Hung on each flank of an electric tractor, this carrier holds a 98 kg battery pack, 370 mm across, 240 mm fore and aft and 510 mm high, whose weight bumps may double; 50 are needed a year. Heights are from the ground and y is forward of the rear axle: the pack's middle is at y = 820 mm, with four M10 threads underneath at 320 × 190 mm and two guide cones below it, 85 mm fore and aft of its middle, each plug-welded through a 16 mm hole. The carrier fits between the body and an outer side sheet 382 mm apart, stays between y = 549.5 and 988 mm and above 290 mm, and must shed rain where a lift-off cover meets it: the cover's rear lip hangs outside it down to 597 mm, and its front wall ends at 943 mm.

I bend one strip of 4 mm S235 into a U: a floor and two end walls, 382 mm wide and 437 mm long outside. The walls stiffen the carrier and give the fixings to the body something to weld to, and a laser and a press brake are all it needs.

The floor spans between the walls. With the weight doubled and spread evenly under the pack, its worst section sees about 142,000 N mm / 1,020 mm³ = 139 MPa, before counting the help of the side sheet.

The rear wall ends at 622 mm, so the cover's lip laps 25 mm outside it. The front wall rises to 965 mm, 22 mm up behind the cover's front. Water runs off outside at both.

Four 11 mm holes take the pack's bolts and two of 16 mm the cones' plug welds. A 12 mm drain lies near the rear wall.

The model, in build123d:

```python
"""Tray."""

import math
from build123d import *

SIDES = (1, -1)  # right, left
CLEAR = {3: 3.4, 4: 4.5, 5: 5.5, 6: 6.6, 8: 9, 10: 11, 12: 13.5, 16: 17.5, 18: 20}  # clearance holes
EDGE_BREAK = 0.4  # ground round the large sheets and tube ends that a hand can reach; small pieces are tumbled
FINGER_HOLE = 10  # a finger gets into wider openings, so their edges are broken too where they lie open


def corners(u, v, centre=(0, 0)):
    """Four hole centres at plus and minus u and v."""
    return [(centre[0] + a * u, centre[1] + b * v) for a in SIDES for b in SIDES]


def sin(degrees):
    return math.sin(math.radians(degrees))


def cos(degrees):
    return math.cos(math.radians(degrees))


BODY_HALF = 250
BOX_FRONT = 990
BOX_OUT = 636
TRAY_REAR = 550
TRAY_FRONT = BOX_FRONT - 3
TRAY_Z = 295
TRAY_T = 4
SPLIT_Z = 632
SPLIT_ANGLE = 35
SPLIT_LENGTH = (BOX_FRONT - TRAY_REAR) / cos(SPLIT_ANGLE)
SPLIT_TOP = SPLIT_Z + SPLIT_LENGTH * sin(SPLIT_ANGLE)
BOX_LAP = 25
PACK_Y = 820
PACK_BOLTS = corners(160, 95)
CONE_PLUG = 16
PACK_CONES = [(0, 85), (0, -85)]


def contour(*points, mode=Mode.ADD):
    """A closed outline. A third number rounds that corner; a negative one chamfers it."""
    if sum(a[0] * b[1] - b[0] * a[1] for a, b in zip(points, points[1:] + points[:1])) < 0:
        points = points[::-1]
    ends = []
    for before, here, after in zip(points[-1:] + points[:-1], points, points[1:] + points[:1]):
        tip, size = Vector(*here[:2]), here[2] if len(here) > 2 else 0
        back, on = (Vector(*before[:2]) - tip).normalized(), (Vector(*after[:2]) - tip).normalized()
        half = math.acos(max(-1, min(1, back.dot(on)))) / 2
        reach = size / math.tan(half) if size > 0 else -size
        crown = tip + (back + on).normalized() * (size / math.sin(half) - size) if size > 0 else None
        ends.append((tip + back * reach, crown, tip + on * reach))
    with BuildLine() as line:
        for (start, crown, end), following in zip(ends, ends[1:] + ends[:1]):
            if crown is not None:
                ThreePointArc(start, crown, end)
            for a, b in [(end, following[0])] + [(start, end)] * (crown is None):
                if (a - b).length > 1e-6:
                    Line(a, b)
    make_face(line.edges(), mode=mode)


def holes(d, centres=((0, 0),), mode=Mode.SUBTRACT):
    with Locations(*centres):
        Circle(d / 2, mode=mode)


def discs(d, centres=((0, 0),)):
    holes(d, centres, Mode.ADD)


def folded(t, r, *points):
    """The section of a sheet of thickness t along its middle line, with inside radius r at each bend."""
    line = [Vector(*p) for p in points]
    runs = [(b - a).normalized() for a, b in zip(line, line[1:])]
    left, right = [], []
    for tip, a, b in zip(line, runs[:1] + runs, runs + runs[-1:]):
        out = Vector(-(a + b).Y, (a + b).X) * (t / 2 / (1 + a.dot(b)))
        turn = a.cross(b).Z
        inner, outer = (0, 0) if abs(turn) < 1e-9 else (r, r + t) if turn > 0 else (r + t, r)
        left.append((*tuple(tip + out)[:2], inner))
        right.append((*tuple(tip - out)[:2], outer))
    contour(*left, *right[::-1])


def shifted(centres, by):
    return [(u + by[0], v + by[1]) for u, v in centres]


def skins(sheet):
    """The faces of a sheet's two sides: its two largest flats, and all that run on from them through the bends."""
    faces = {face: set(face.edges()) for face in sheet.faces()}
    found = list(sheet.faces().filter_by(GeomType.PLANE).sort_by(SortBy.AREA)[-2:])
    for here in found:
        found += [face for face, edges in faces.items() if face not in found and any(here.normal_at(e @ 0.5).dot(face.normal_at(e @ 0.5)) > 0.9999 for e in edges & faces[here])]
    return found


def cut_edges(faces, openings=False):
    """The edges of the outline of those faces, and with openings also those round their wider holes."""
    wires = [face.outer_wire() for face in faces] + [wire for face in faces for wire in face.inner_wires() if openings and wire.length > math.pi * FINGER_HOLE]
    edges = [edge for wire in wires for edge in wire.edges()]
    return [edge for edge in edges if edges.count(edge) == 1]


def break_edges(piece, size, sides=skins, openings=False):
    """Chamfers the outline of the open piece on both of its sides; with a size of 0 it stays as it is cut."""
    if size:
        chamfer(cut_edges(sides(piece.part), openings), size)


broken = EDGE_BREAK

mid = TRAY_T / 2
with BuildPart() as tray:
    with BuildSketch(Plane.YZ):
        folded(TRAY_T, TRAY_T, (TRAY_REAR + mid, SPLIT_Z - 10), (TRAY_REAR + mid, TRAY_Z + mid), (TRAY_FRONT - mid, TRAY_Z + mid), (TRAY_FRONT - mid, SPLIT_TOP + BOX_LAP))
    extrude(amount=(BOX_OUT - TRAY_T - BODY_HALF) / 2, both=True)
    with BuildSketch(Plane.XY.offset(TRAY_Z)):
        discs(CLEAR[10], shifted(PACK_BOLTS, (0, PACK_Y)))
        discs(CONE_PLUG, shifted(PACK_CONES, (0, PACK_Y)))
        discs(12, [(0, TRAY_REAR + 25)])  # drain
    extrude(amount=TRAY_T, mode=Mode.SUBTRACT)
    break_edges(tray, broken, openings=True)

result = tray.part
```
